Design the support along one side of a scrap drawer; each of the two drawers in the machine has one on either side, which makes 800 a year. The drawer is 1240 mm long and 268 mm wide, and slides in a sheet-steel box with walls 280 mm apart. Its underside has to run 8 mm above the box's floor, because gritty offcuts collect there, and a keeper on the wall starts 72.5 mm above the floor. Full of solid acrylic the drawer weighs about 30 kg. Pulled out by 1000 mm it tips against the keepers, and the front end of each support then carries about 380 N.

The drawer needs something to rest on and something to guide it sideways, and a steel angle is both. I saw it from 20 x 20 x 3 stock in S235, which welds to the box and stands grit better than a roller or a telescopic slide would.

The upright leg lies against the wall. Two of them reduce 280 mm to 274 mm, so the 268 mm drawer has 3 mm of play on each side and doesn't jam on chips. The other leg carries the drawer. With its top 8 mm above the floor and 3 mm of thickness, 5 mm stays open beneath it for grit to be swept out.

The upright ends 25 mm above the floor, well below the keeper. At 1240 mm the angle is as long as the drawer, so it supports it fully when shut and reaches the box's mouth, where the pulled-out drawer bears hardest.

The model, in OpenSCAD:

```openscad
// Drawer runner. z = 0 is its underside, 5 mm above the box's floor; y = 0 is the box's wall.

$fn = 96;

drawer_length = 1240;
runner = 20;  // steel angle, welded to the box's side clear of its floor
runner_t = 3;

// An outline of corners (y, z) extruded along X.
module prism_x(corners, start, end) {
    translate([start, 0, 0])
        rotate([90, 0, 90])
            linear_extrude(height = end - start)
                polygon(corners);
}

prism_x(
    [
        [0, 0],
        [runner, 0],
        [runner, runner_t],
        [runner_t, runner_t],
        [runner_t, runner],
        [0, runner]
    ],
    -drawer_length / 2,
    drawer_length / 2
);
```
